The arm of a small swing clamp presses on the work through a bolt. Its datum is the rod's axis at the arm's underside.
- Rod end: 10.9 mm across four flats, on a 12 mm round, rising 3.5 mm into the arm. It must fix the arm's angle.
- An M8 × 25 cap screw, head 13 × 8 mm, on a 0.8 mm spring washer, holds the arm down. It reaches 20.5 mm into the rod, and its head must not stand out.
- An M6 bolt stands parallel to the rod, 35 mm from it. It is screwed in from below and can be set 5 mm lower than flush.
- Load: 378 N upward on the bolt.
- The arm swings 90 degrees among chips and oil mist.
- 1,500 a year.

At this volume a forging die would not pay, so the arm is milled from C45 flat bar and blackened. Flat faces and one slope keep the cutting simple.

It is 16 mm wide and 16 mm high at the rod. The height is used up by the 3.5 mm seat, the 8.8 mm counterbore for head and washer, and a 3.7 mm web between them that the screw clamps.

The section through the screw hole is the weakest. If it took the whole moment, 378 × 35 / 125 would give 106 MPa, which C45 carries with ease.

An 11 mm square seat with 3 mm corners fits the rod's flats and clears its round corners.

Toward the tip, where the moment falls, the arm slopes down to 13 mm. At the bolt it is still 13.7 mm high, so with the bolt set 5 mm down, about 8 mm of M6 thread remains engaged.

CAD program (CadQuery, mm):

```python
"""Arm 12. The origin is on the rod's axis, in the underside."""

import cadquery as cq

EDGE = 0.3  # broken edge
ARM_CORNER, ARM_EDGE = 1, 0.4
SEAT_CORNER = 3
BOLT = 6
arm_w, arm_h, arm_tip_h, arm_slope_l, arm_back, arm_nose, reach = 16, 16, 13, 30, 9, 7, 35
cap_screw, cap_cbore = 8, 13.5
flats, arm_seat, cap_hole, washer_t = 11, 3.5, 8.5, 0.8
cbore_depth = cap_screw + washer_t

tip = -reach - arm_nose
crease = tip + arm_slope_l
arm = (
    cq.Workplane("XZ")
    .polyline([(tip, 0), (arm_back, 0), (arm_back, arm_h), (crease, arm_h), (tip, arm_tip_h)])
    .close()
    .extrude(arm_w / 2, both=True)
    .edges("|Z")
    .chamfer(ARM_CORNER)
)
arm = arm.edges("not |Z").filter(lambda e: abs(e.Center().x - crease) > 0.01).chamfer(ARM_EDGE)

# Square seat for the rod
seat = cq.Workplane("XY").rect(flats, flats).extrude(arm_seat).edges("|Z").fillet(SEAT_CORNER)
arm = (
    arm.cut(seat)
    .edges(cq.selectors.BoxSelector((-flats / 2 - 0.1, -flats / 2 - 0.1, -0.1), (flats / 2 + 0.1, flats / 2 + 0.1, 0.1)))
    .chamfer(ARM_EDGE)
)

# Cap screw and clamp bolt
arm = (
    arm.faces(">Z")
    .workplane(origin=(0, 0, arm_h))
    .cboreHole(cap_hole, cap_cbore, cbore_depth)
    .faces(">Z")
    .edges("%CIRCLE")
    .chamfer(EDGE)
)
arm = (
    arm.faces("<Z")
    .workplane(origin=(-reach, 0, 0))
    .hole(BOLT)
    .faces("<Z")
    .edges(cq.selectors.NearestToPointSelector((-reach, 0, 0)))
    .chamfer(EDGE)
)

result = arm
```
